- Base and cooler of a speed controller that rides on a drone's arm, in the rotor's downwash.
- Datum: centre of the board-side face; x along the arm.
- Board 140 × 64 mm on a 90 × 64 mm thermal pad, held by M3 screws at (±40, ±27.5).
- Sockets hang 14 mm below the board: 11 × 20 mm at x −54, 11 × 30 mm at x 58. Their leads enter the arm through 36 × 34 mm slots at x ±62. Round each lead way a rubber boot, 41 × 39 mm outside, is squeezed between the base's underside and the tube, and keeps the spray out.
- Lid flange 180 × 76 mm, 7 mm corners. M4 screws at (±82, ±31) pass through to straps under the arm.
- Arm: 54 mm tube, its top 25 mm below the datum. A slotted guard, 71 mm wide inside, surrounds the space between.
- Heat: about 80 W in hover, assuming 2% loss of 3.9 kW. Air up to 40 °C.
- Spray and washing. 120,000 a year.

The base and the lid cover the fins from above, so the rotor's wash comes in through the guard's slots on one side and leaves through those on the other. The fins must therefore lie across the arm. Fins along it would block the slots.

There are 11 fins, 66 mm long, reaching 19 mm below a 4 mm base and ending 2 mm above the tube. Their sides add up to 11 × 2 × 19 × 66 mm = 0.028 m². If the wash gives 50 W/m²K, 80 W warms them by about 57 K. That is an estimate to be tested on a hot day.

A380 die casting makes base, fins and bosses in one shot, which suits 120,000 a year. The fins are 2.6 mm thick at the root and taper 1.5° a side, with 4 mm between them for air. They stay in the middle, because the two 36 × 34 mm windows for sockets and leads take up the ends. Four bosses under the base give the board's M3 threads their depth without piercing a thin plate. Tapped and clearance holes are drilled afterwards.

CAD program (CadQuery, mm):

```python
"""Controller sink. Its fins lie across the arm, so that the rotor's wash blows through them from slot to slot of the guard.
The origin lies on the arm's axis, 52 mm below the board-side face; Z points up to the board."""

import cadquery as cq

CAST_DRAFT = 2.0
PITCH = {3: 0.5, 4: 0.7, 5: 0.8, 6: 1.0, 8: 1.25, 10: 1.5}
CLEAR = {3: 3.4, 4: 4.5, 5: 5.5, 6: 6.6, 8: 9.0}
SIDES = (1, -1)
ESC_L = 180
ESC_W = 76
ESC_Z = 48
ESC_SCREWS = [(sx * 82, sy * 31) for sx in SIDES for sy in SIDES]
ESC_BOARD_HOLES = [(sx * 40, sy * 27.5) for sx in SIDES for sy in SIDES]
LEAD_WINDOW_X, LEAD_WINDOW = 62, (36, 34, 8)  # in heat sink and tube


def centred(length, width, radius):
    return cq.Sketch().rect(length, width).vertices().fillet(radius)


def tapped(size, depth):
    """A tapped hole with its drill point, going down from the origin."""
    r, drilled = (size - PITCH[size]) / 2, depth + 3 * PITCH[size]
    return (
        cq.Workplane("XZ")
        .polyline([(0, 0), (size / 2, 0), (size / 2, -depth), (r, -depth), (r, -drilled), (0, -drilled - 0.6 * r)])
        .close()
        .revolve(360, (0, 0, 0), (0, 1, 0))
    )


ESC_DECK = ESC_Z + 4
ESC_PLAN = centred(ESC_L, ESC_W, 7)
machined = True

plate = cq.Workplane("XY", origin=(0, 0, ESC_DECK)).placeSketch(ESC_PLAN).extrude(ESC_Z - ESC_DECK, taper=CAST_DRAFT)
fins = cq.Workplane("XY", origin=(0, 0, ESC_Z + 1)).rarray(6.6, 1, 11, 1).rect(2.6, 66).extrude(29 - (ESC_Z + 1), taper=1.5)
bosses = cq.Workplane("XY", origin=(0, 0, ESC_Z + 1)).pushPoints(ESC_BOARD_HOLES).circle(7.5 / 2).extrude(-8, taper=CAST_DRAFT)
windows = (
    cq.Workplane("XY", origin=(0, 0, ESC_Z))
    .pushPoints([(s * LEAD_WINDOW_X, 0) for s in SIDES])
    .placeSketch(centred(*LEAD_WINDOW))
    .extrude(ESC_DECK - ESC_Z, taper=3)
)
sink = plate.union(fins).union(bosses).cut(windows)

if machined:
    for at in ESC_BOARD_HOLES:
        sink = sink.cut(tapped(3, 7).translate((*at, ESC_DECK)))
    screws = cq.Workplane("XY", origin=(0, 0, ESC_DECK)).pushPoints(ESC_SCREWS).circle(CLEAR[4] / 2).extrude(-5)
    sink = sink.cut(screws)

result = sink
```
